A ball nut has to lift the upright slide of a laser cutting head, and this part joins the two. The nut's body is 28 mm in diameter and reaches 47 mm down from its flange; six M5 screws hold the flange on a 38 mm circle. The slide's flat back stands 21 mm in front of the screw's axis, with M5 screws at x = ±20 mm, 25 and 45 mm below the flange, and 5 mm dowels at x = ±20, 35 below. Peak force is 2130 N either way, and at the lowest point the part lands on a rubber ring of 28 x 36 mm round the screw. It travels in a channel that leaves 29 mm to each side of the axis and 24 mm behind it. The slide's guide blocks ride along beside it and leave 28 mm to each side. One per machine makes 200 a year.

The channel and the guide blocks set the outline: 52 x 42 mm, which leaves 3 mm to the channel at both sides and behind, and 2 mm to the guide blocks, which move with the part. The 42 mm depth also puts the front face on the slide.

I mill it from 6061-T6 bar and anodise it. The 28 mm bore goes right through and guides the nut's body. At 55 mm the block is 8 mm longer than the nut, so its own lower face meets the rubber ring and the nut is never struck.

Four M5 screws at about 6 kN hold 4 x 6000 x 0.15 = 3600 N by friction, more than the 2130 N peak. The two dowels keep the nut in line when the slide is refitted; their holes are reamed to 4.99 mm so that the pins stay here.

The flange threads end 15 mm down, well above the first screws from the slide. Between thread and bore 2.5 mm of metal remains, and 2 mm at the bore's lead-in, the thinnest place.

CAD program (CadQuery, mm):

```python
"""Nut seat."""

from math import sqrt
import cadquery as cq

SIDES = (1, -1)  # right, left
DOWEL_TIGHT = 4.99
DOWEL_DEEP = 12
LEAD_IN = 0.5
NUT_DOWELS = [(s * 20, 15) for s in SIDES]
NUT_SEAT = (52, 42, 55)
NUT_TOP = 50
NUT_D = 28
NUT_CIRCLE = 38
NUT_SCREWS = [(x, z) for x in (-20, 20) for z in (5, 25)]


def on_circle(d):
    """Four places on a bolt circle, at 45 degrees."""
    pitch = d / sqrt(2)
    return [(a * pitch / 2, b * pitch / 2) for a in SIDES for b in SIDES]


NUT_FLANGE_SCREWS = [*on_circle(NUT_CIRCLE), *((s * NUT_CIRCLE / 2, 0) for s in SIDES)]  # DIN 69051

w, h, high = NUT_SEAT
nut_seat = (
    cq.Workplane("XY")
    .box(w, h, high, centered=(True, True, False))
    .translate((0, 0, -high))
    .edges("|Z")
    .fillet(2)
)

# A bore with its lead-in, and the flange screws around it
nut_seat = (
    nut_seat.faces(">Z")
    .workplane(origin=(0, 0, 0))
    .cskHole(NUT_D, NUT_D + 2 * LEAD_IN, 90)
    .faces(">Z")
    .workplane(origin=(0, 0, 0))
    .pushPoints(NUT_FLANGE_SCREWS)
    .hole(5, 15)
)

# Screws and dowels in the mounting face
nut_seat = (
    nut_seat.faces("<Y")
    .workplane(origin=(0, 0, -NUT_TOP))
    .pushPoints(NUT_SCREWS)
    .hole(5, 15)
    .faces("<Y")
    .workplane(origin=(0, 0, -NUT_TOP))
    .pushPoints(NUT_DOWELS)
    .hole(DOWEL_TIGHT, DOWEL_DEEP)
)

result = nut_seat
```
